Twelve of these a year: the forearm of a small underwater gripper arm, which also houses the wrist's motor. Distances run along the arm from the shoulder axis.

- At 70 mm it seats on the root block, which has an M33 × 1 thread 9 mm deep and a recess for an O-ring 33 × 1.
- The roll motor, 22 mm across and 67 long, has its face at 115 mm looking outward: pilot 12 × 2, four M2.5 on a 17 mm circle. Leads for the parts ahead pass beside it.
- A slip ring, 32 × 10, sits at 123 to 133 mm. It has a 2 mm drive pin 13 mm off axis, and its wire leaves 12.4 mm off axis on the opposite side, both toward the motor.
- The wrist housing, 53 mm across, bolts on at 141 mm with six M3 on a 47 mm circle, sealed by an O-ring 37 × 1.5. Its bearing, 37 mm across, stands 5 mm into the tube.

The gripper holds 1 kg at 325 mm. Depth 5 m.

Every interface lies on one axis, so the part is turned from 6061 bar, then drilled, tapped and hard anodised.

Outside it is 38 mm across, then widens in a cone from 106 to 132 mm to meet the 53 mm wrist. Inside, a 5 mm floor at 115 mm carries the motor, with its screw heads sunk on the wrist side. The rear bore is 28 mm, which leaves 3 mm round the motor for leads.

Ahead of the floor the bore steps up: 32.1 mm for the slip ring, then 37 mm for the bearing. The floor has a 2.2 mm hole for the drive pin, so the ring needs no glue, and a 2.8 mm hole for its wire. The end face has a recess for the O-ring and six M3 threads, 6 mm deep.

The weakest section is the relief behind the M33 thread, 31.7 mm over 28. With about 4.5 N m from the load and the arm's own weight, it sees under 4 MPa.

CAD program (OpenSCAD, mm):

```openscad
// Arm tube.

$fn = 96;
eps = 0.01;

M3_PITCH = 0.5;  // ISO 261 pitch
M2_5_CLEAR = 2.9;  // ISO 273 clearance hole
LEAD_IN = 0.5;
O_DEEP = 1.15;
THIN_O_DEEP = 0.75;
// of a housing that screws in: its O-ring's land ends so far short of the groove's floor; the relief behind it is so much thinner, and so long
LAND_GAP = 0.15;
THREAD_RELIEF = [1.3, 1.5];
SLOW_MOTOR_PCD = 17;
SMALL_COUNTERBORE = 5;  // for the heads of the 22 mm motors' screws, ISO 4762 M2.5
ROOT_S = [44, 70];
TUBE_D = 38;
BELL_D = 53;
BELL_S = [106, 132, 141];
ROLL_FACE_S = 115;
SLIP_RING_S = 123;
SLIP_RING_L = 10;
SLIP_RING_WIRE = -12.4;
STATOR_PIN = [13, 0];
WRIST_PCD = 47;
WRIST_BEARING_S = [136, 154];

start = ROOT_S[1] - 7.5;
cone = BELL_S[0];
wide = BELL_S[1];
end = BELL_S[2];
seat = WRIST_BEARING_S[0];
motor_face = ROLL_FACE_S + 5;

function circle_of(pcd, count, z, start = 0) =
    [for (k = [0 : count - 1])
        let (a = start + 360 * k / count)
        [pcd / 2 * cos(a), pcd / 2 * sin(a), z]];

function point(corner) = [corner[0] / 2, corner[1]];

function toward(from, to, distance) =
    from + (to - from) / norm(to - from) * distance;

function chamfered(corners, k) =
    let (n = len(corners), p = point(corners[k]))
    len(corners[k]) > 2
        ? [for (j = [k + n - 1, k + 1])
            toward(p, point(corners[j % n]), corners[k][2])]
        : [p];

// A round piece about z; a corner is [diameter, z] or [diameter, z, chamfer].
module turned(corners) {
    rotate_extrude()
        polygon([for (k = [0 : len(corners) - 1]) each chamfered(corners, k)]);
}

// A round hollow down from each point; its corners are [diameter, depth].
module sink(points, corners) {
    for (p = points)
        translate(p)
            turned([[0, eps], [corners[0][0], eps],
                    for (c = corners) [c[0], -c[1]]]);
}

function drill_point(d, depth) =
    [[d, depth], [0, depth + d / 2 / tan(70)]];

// Plain holes; head is a counterbore [diameter, depth].
module drill(points, d, depth, head = [], blind = false) {
    mouth = len(head) > 0 ? [[head[0], 0], head, [d, head[1]]] : [[d, 0]];
    tail = blind ? drill_point(d, depth) : [[d, depth + eps], [0, depth + eps]];
    sink(points, concat(mouth, tail));
}

// Coarse threads, drilled two pitches deeper.
module tap(points, d, pitch, depth) {
    core = d - pitch;
    sink(points, concat([[d, 0], [d, depth], [core, depth]],
                        drill_point(core, depth + 2 * pitch)));
}

// From the shoulder of a housing that screws in to its thread.
function neck_length(deep = THIN_O_DEEP) = deep - LAND_GAP + THREAD_RELIEF[1];

// The corners from a thread of d up to its shoulder: the relief, then a land of the full diameter, which is the inner wall of the O-ring's groove.
function sealed_neck(d, shoulder, deep = THIN_O_DEEP) =
    let (end = shoulder - neck_length(deep),
         land = shoulder - deep + LAND_GAP,
         relief = d - THREAD_RELIEF[0])
    [[d, end], [relief, end], [relief, land], [d, land], [d, shoulder]];

difference() {
    turned([
        [28, start, LEAD_IN],
        [33, start, LEAD_IN],
        each sealed_neck(33, ROOT_S[1]),
        [TUBE_D, ROOT_S[1]],
        [TUBE_D, cone],
        [BELL_D, wide],
        [BELL_D, end, 0.5],
        [41.2, end],
        [41.2, end - O_DEEP],
        [37, end - O_DEEP],
        [37, seat],
        [34.5, seat],
        [34.5, SLIP_RING_S + SLIP_RING_L],
        [32.1, SLIP_RING_S + SLIP_RING_L, LEAD_IN],
        [32.1, SLIP_RING_S],
        [30, SLIP_RING_S],
        [30, motor_face],
        [15, motor_face],
        [15, ROLL_FACE_S + 2.3],
        [12.1, ROLL_FACE_S + 2.3],
        [12.1, ROLL_FACE_S],
        [28, ROLL_FACE_S]
    ]);

    // Counterbored holes for the motor's face screws
    drill(circle_of(SLOW_MOTOR_PCD, 4, motor_face, 45), M2_5_CLEAR, 5,
          head = [SMALL_COUNTERBORE, 2.7]);
    drill([[SLIP_RING_WIRE, 0, motor_face]], 2.8, 5);
    drill([[STATOR_PIN[0], STATOR_PIN[1], motor_face]], 2.2, 3.3, blind = true);
    tap(circle_of(WRIST_PCD, 6, end, 30), 3, M3_PITCH, 6);
}
```
